This housing carries the first gear stage of a robot's tool axis, inside the forearm. Datum: motor flange face and wheel axis; x points to the motor's axis, depths run away from the motor, in mm.

- Motor: axis at x = 23.6, spigot 50 × 5, four M4 screws on a 70 circle at 45°; a 1.5 lid lies under its flange. Its shaft, 14 across, ends at depth 15; its pinion, 11.7 across, reaches to depth 27.
- Wheel: 38.6 across, depth 10 to 26, teeth from 16.
- Shaft: two 12 × 28 × 8 ball bearings, the first from depth 31, centres 23 apart; then a 12 × 22 × 5 seal.
- Forearm: two ledges at x = 39, 63 apart; M5 threads at y = ±37, depths 9 and 35; 6 mm dowels at y = ±37, depth 22.
- Tooth force 850 N at peak.
- Must hold and take new grease. 1,000 a year.

I saw the blank from a 6061 extrusion, then mill and bore it. That gives true bores without a casting pattern.

Both bearings share one 28 bore, so they line up by themselves. A circlip holds the first in place. The wheel overhangs, so the front bearing takes 850 × 37 / 23 ≈ 1.4 kN, against a static rating of about 2.4.

A 40 chamber leaves 0.7 round the wheel, and a 16 pocket takes the motor's shaft, with 1 round it, and the pinion. The motor's spigot seat is bored into the same block, because it sets the gears' centre distance.

The body is 60 wide and drops between the ledges. Ears 12 thick rest on them, with four screw holes and two reamed dowel holes. Past depth 47 only the bearing and seal need metal, so the case shrinks to a round nose of 40 and ends at 70. Two M6 ports on opposite sides let grease in and out. M6 × 8 set screws close them, and flange sealant closes both faces of the lid.

The part in build123d (millimetres):

```python
"""J6 gear case. Depths from the motor's flange run toward -z."""

import math
from typing import NamedTuple
from build123d import *

BORE_CLIPS = {28: (29.4, 1.2), 37: (39, 1.5)}
CLIP_PLAY = 0.1
SPUR_MODULE = 0.8
SPUR_SHIFT = 0.4
PINION_TEETH = 12
J6_WHEEL_TEETH = 47
J6_CENTRES = SPUR_MODULE * (J6_WHEEL_TEETH + PINION_TEETH) / 2


class Motor(NamedTuple):
    size: float  # across the flange and the flats
    length: float  # from the flange to the face of the encoder's plate
    spigot: float
    spigot_length: float
    circle: float
    screw: int
    flange: float
    shaft: float
    reach: float
    bearing: tuple
    rear_bearing: tuple
    cap: float


WRIST_MOTOR = Motor(60, 124, 50, 5, 70, 4, 6.5, 14, 15, (15, 35, 11), (10, 22, 6), 11)
J6_SHAFT_Y = 135
BALL = (12, 28, 8)
TAIL_SEAL = (12, 22, 5)
BALL_GRIP = 0.015
WHEEL_DEPTH = 31  # from a wrist motor's flange to the bearing behind its wheel
J6_EARS = 96  # height of the ledges in the forearm, where the wheel's axis lies at 135; here they are at x = 135 - 96 = 39
WAYS = {"+X": (1, 0, 0), "-X": (-1, 0, 0), "+Y": (0, 1, 0), "-Y": (0, -1, 0), "+Z": (0, 0, 1), "-Z": (0, 0, -1)}
HERE = Location()
UP, DOWN = (Align.CENTER, Align.CENTER, Align.MIN), (Align.CENTER, Align.CENTER, Align.MAX)


def toward(at, way, x=None):
    """The place at a point with its z along way."""
    return Plane(at, WAYS[x or ("+Y" if way[1] == "X" else "+X")], WAYS[way]).location


def polar(radius, angle):
    return radius * math.cos(math.radians(angle)), radius * math.sin(math.radians(angle))


PITCH = {3: 0.5, 4: 0.7, 5: 0.8, 6: 1, 8: 1.25, 10: 1.5, 12: 1.75, 16: 2, 20: 2.5}
CLEAR = {3: 3.4, 4: 4.5, 5: 5.5, 6: 6.6, 8: 9, 10: 11, 12: 13.5, 16: 18, 20: 22}
LEAD_IN, POINT = 0.5, math.tan(math.radians(20))


class Holes(NamedTuple):
    """Like holes, drilled from the side that way points to."""
    way: str
    at: list  # their mouths
    d: float
    depth: float
    kind: str = "through"  # or "blind", "tapped", "tapped through", "reamed", "bored"
    seat: tuple = ()  # spot face or counterbore above the mouth: diameter, height
    frame: Location = HERE

    def drill(self):
        """Diameter and full-diameter depth of the drilled hole."""
        if self.kind.startswith("tapped"):
            return self.d - PITCH[self.d], self.depth + 3 * PITCH[self.d] * (self.kind == "tapped")
        if self.kind == "bored":
            return math.ceil(self.d - 1), self.depth
        return (round(self.d - 0.3, 1), self.depth + 1) if self.kind == "reamed" else (self.d, self.depth)

    def places(self, lift=0):
        return [self.frame * toward(at, self.way) * Pos(0, 0, lift) for at in self.at]


class Pocket(NamedTuple):
    """A milled face, pocket or bore that is open toward way."""
    way: str
    at: tuple  # middle of its floor
    size: object  # diameter, or length, width and corner radius
    rise: float
    fit: bool = False  # a seat, with a lead-in at its mouth; H7 where its size is whole
    frame: Location = HERE
    island: float = 0

    def places(self):
        return [self.frame * toward(self.at, self.way)]


class Groove(Pocket):
    """A circlip's groove in a bore."""


def clipped(way, at, bearing, lip=4):
    """The seat of a ball bearing whose outer face lies at this point, and the groove of the circlip that keeps it in."""
    (_, outside, width), (groove, ring) = bearing, BORE_CLIPS[bearing[1]]
    return Pocket(way, tuple(Vector(at) - Vector(WAYS[way]) * width), outside - BALL_GRIP, width + lip, fit=True), Groove(way, at, groove, ring + CLIP_PLAY)


def machine(*features):
    """Cuts holes and pockets from the part that is being built."""
    tools = []
    for cut in features:
        with BuildPart() as tool:
            if isinstance(cut, Holes):
                d, depth = cut.drill()
                Cylinder(cut.d / 2, cut.depth, align=DOWN)
                if depth > cut.depth or cut.kind == "blind":
                    turned([(0, 0), (d / 2, 0), (d / 2, -depth), (0, -depth - POINT * d / 2)])
                if cut.seat:
                    Cylinder(cut.seat[0] / 2, cut.seat[1], align=UP)
            else:
                with BuildSketch():
                    RectangleRounded(*cut.size) if isinstance(cut.size, tuple) else Circle(cut.size / 2)
                    if cut.island:
                        Circle(cut.island / 2, mode=Mode.SUBTRACT)
                extrude(amount=cut.rise)
                if cut.fit:
                    with Locations((0, 0, cut.rise)):
                        Cone(cut.size / 2, cut.size / 2 + LEAD_IN, LEAD_IN, align=DOWN)
        tools += [place * tool.part for place in cut.places()]
    add(tools, mode=Mode.SUBTRACT)


def circle(centre, way, radius, count, start=0):
    """Points on a bolt circle; count may be a list of angles."""
    angles = [start + 360 * k / count for k in range(count)] if isinstance(count, int) else count
    return [tuple((toward(centre, way) * Pos(*polar(radius, a))).position) for a in angles]


def broken(points):
    """A polygon whose corners with a third number are chamfered by it; a negative one is passed on as a radius."""
    out = []
    for k, p in enumerate(points):
        near = [points[k - 1], points[(k + 1) % len(points)]] if len(p) == 3 and p[2] > 0 else []
        out += [tuple(p[i] + (q[i] - p[i]) * p[2] / math.dist(p[:2], q[:2]) for i in (0, 1)) for q in near] or [(*p[:2], *map(abs, p[2:]))]
    return out


def outline(points):
    """A polygon whose corners with a third number are rounded by it."""
    area = sum(p[0] * q[1] - q[0] * p[1] for p, q in zip(points, points[1:] + points[:1]))
    with BuildSketch() as sketch:
        Polygon(*[p[:2] for p in points[::1 if area > 0 else -1]], align=None)
        for p in points:
            if len(p) == 3:
                fillet(sketch.vertices().sort_by_distance(p[:2])[0], p[2])
    return sketch.sketch


def turned(profile, place=HERE, mode=Mode.ADD):
    """Revolves a section (radius, height, chamfer) about the z of place."""
    revolve(place * Plane.XZ.location * outline(broken(profile)), Axis(place), mode=mode)


def tip_radius(module, teeth, shift=0):
    return module * (teeth / 2 + 1 + shift)


J6_CASE_SCREWS, J6_CASE_DOWELS = [(x, side * 37) for x in (9, 35) for side in (-1, 1)], [(22, -37), (22, 37)]  # from the J6 motor's flange
DRIVE_SPAN = 23  # between its two ball bearings
LID = 1.5  # gear cases have their wheel on the z axis, their motor toward +x, and z = 0 at the motor's flange


def motor_taps(at, depth, kind="tapped through"):
    return Holes("+Z", circle(at, "+Z", WRIST_MOTOR.circle / 2, 4, 45), 4, depth, kind)


def gear_case_cuts(top, centres, teeth, ball):
    chamber = math.ceil(2 * tip_radius(SPUR_MODULE, teeth, -SPUR_SHIFT) + 1.4)
    return [Pocket("+Z", (14, 0, -top), (104, 112, 11), 1), Pocket("+Z", (0, 0, 4 - WHEEL_DEPTH), chamber, WHEEL_DEPTH - 4 - top),
            Pocket("+Z", (centres, 0, 2 - WHEEL_DEPTH), 16, WHEEL_DEPTH - 2 - top), *clipped("+Z", (0, 0, -WHEEL_DEPTH), ball)]


J6_SEATS = (*BALL[:2], DRIVE_SPAN + BALL[2])  # one bore takes both bearings
J6_CASE_DEPTH, J6_EAR_THICK = WHEEL_DEPTH + J6_SEATS[2] + 8, 12
J6_EAR_TOP = J6_SHAFT_Y - J6_EARS - J6_EAR_THICK
J6_LID = [(54, 30), (-4, 30), (-23, 12)]
J6_CASE_SECTION = [(x, side * y) for side in (1, -1) for x, y in [J6_LID[0], (J6_EAR_TOP + J6_EAR_THICK, 30), (J6_EAR_TOP + J6_EAR_THICK, 42), (J6_EAR_TOP, 42), (J6_EAR_TOP, 30), *J6_LID[1:]][::side]]
J6_CASE_BOLTS = Holes("-X", [(J6_EAR_TOP, y, -z) for z, y in J6_CASE_SCREWS], CLEAR[5], J6_EAR_THICK)
J6_CASE_PORTS = [Holes(way, [(3, side * 30, -20)], 6, 12, "tapped through") for way, side in (("+Y", 1), ("-Y", -1))]  # grease in and out
J6_CASE_CUTS = [*gear_case_cuts(LID, J6_CENTRES, J6_WHEEL_TEETH, J6_SEATS), Pocket("+Z", (J6_CENTRES, 0, -6), WRIST_MOTOR.spigot, 6 - LID, fit=True), motor_taps((J6_CENTRES, 0, -LID), 10, "tapped"),
                Holes("+Z", [(0, 0, -WHEEL_DEPTH - J6_SEATS[2])], 19, 8), Pocket("+Z", (0, 0, -WHEEL_DEPTH - J6_SEATS[2] - 0.5), 24.5, 0.5),
                Pocket("-Z", (0, 0, DRIVE_SPAN - J6_CASE_DEPTH), 128, DRIVE_SPAN, island=40),
                Pocket("-Z", (0, 0, TAIL_SEAL[2] - J6_CASE_DEPTH), TAIL_SEAL[1], TAIL_SEAL[2], fit=True),
                J6_CASE_BOLTS, Holes("-X", [(J6_EAR_TOP, y, -z) for z, y in J6_CASE_DOWELS], 6, J6_EAR_THICK + 0.5, "reamed"), *J6_CASE_PORTS]


def j6_case_blank():
    with BuildPart() as blank:
        extrude(Pos(0, 0, -J6_CASE_DEPTH) * outline(J6_CASE_SECTION), J6_CASE_DEPTH + 1 - LID)
    return blank.part


with BuildPart() as case:
    add(j6_case_blank())
    machine(*J6_CASE_CUTS)

result = case.part
```
